A driven wheel of an indoor robot rides on a swing arm, and this pin is the arm's pivot. It passes through two aluminium cheeks, each 12 mm thick and 56.4 mm apart over their outer faces, with bores reamed to 12 mm; between them it carries the arm's two plastic bushes, bore 12 mm, which reach from 4 to 16 mm either side of the middle. The tyre runs 57 mm to one side, so 325 N upward and 143 N of drive put a couple of 20 N m on the bushes while the arm swings 9 degrees each way over damp floors; the pin must come out for new bushes, and 1,000 are made a year.

The couple matters more than the plain load. Over bush centres 20 mm apart it makes 20 / 0.020 = 1,000 N on each. The cheeks' reactions, 44.4 mm apart, are 450 N, and 450 N × 12.2 mm bends the pin with 5.5 N m. On a 12 mm section that is about 32 MPa, so the bushes' bore sets the diameter and strength doesn't.

I turn it from stainless 304 bar, which yields at about 200 MPa, far above the 32 MPa. Blackened C45 would be strong enough too, but over damp floors blackening hardly keeps rust off, and rust in the 0.04 mm of play can seize the pin in its cheeks and wear the bushes. The circlip is stainless for the same reason. The pin goes in with waterproof grease, which keeps the damp from the joint between stainless steel and aluminium. The shank is 11.96 mm, to slide into the reamed cheeks by hand. A head of 16 x 3 mm stops on one cheek. Beyond the other, 56.6 mm from the head, a groove of 11.5 x 1.1 takes a DIN 471 circlip, with 0.3 mm of end play, 0.2 before the groove and 0.1 in it. The groove lies outside the loaded length. A 1 mm chamfer leads the tip through the bushes, and one circlip frees the pin.

The part in FreeCAD (millimetres):

```python
"""Pivot pin, of stainless steel 304, fitted with waterproof grease. Its groove takes a stainless DIN 471 circlip of 12.

z runs from the head's underside, which stops on a cheek, to the tip; the middle between the cheeks is at z = 28.2.
"""

import FreeCAD as App
import Part
from FreeCAD import Vector

LEAD_IN = 0.5
ARM_T = 30
PIN_D = 12
BUSH_FLANGE = 1
PIN_PLAY = 0.2
BLOCK_T = 12
BLOCK_OFF = ARM_T / 2 + BUSH_FLANGE + PIN_PLAY + BLOCK_T / 2
PIN_GRIP = 2 * BLOCK_OFF + BLOCK_T
PIN_HEAD_T, PIN_END_PLAY, PIN_TIP, CLIP_D, CLIP_W = 3, 0.2, 4, 11.5, 1.1


def turned(*points):
    """A half section about z, from (diameter, z) or (diameter, z, chamfer)."""
    corners, cut = [Vector(p[0] / 2, 0, p[1]) for p in points], []
    for k, (corner, point) in enumerate(zip(corners, points)):
        if len(point) > 2:
            for other in (corners[k - 1], corners[(k + 1) % len(points)]):
                cut.append(corner + (other - corner).normalize() * point[2])
        else:
            cut.append(corner)
    return Part.Face(Part.makePolygon(cut + cut[:1]))


d, groove = PIN_D - 0.04, PIN_GRIP + PIN_END_PLAY
section = turned((0, -PIN_HEAD_T), (16, -PIN_HEAD_T, LEAD_IN), (16, 0), (d, 0), (d, groove), (CLIP_D, groove), (CLIP_D, groove + CLIP_W), (d, groove + CLIP_W),
                 (d, groove + PIN_TIP, 1), (0, groove + PIN_TIP))
pin = section.revolve(Vector(0, 0, 0), Vector(0, 0, 1), 360)

result = pin
Part.show(result)
```
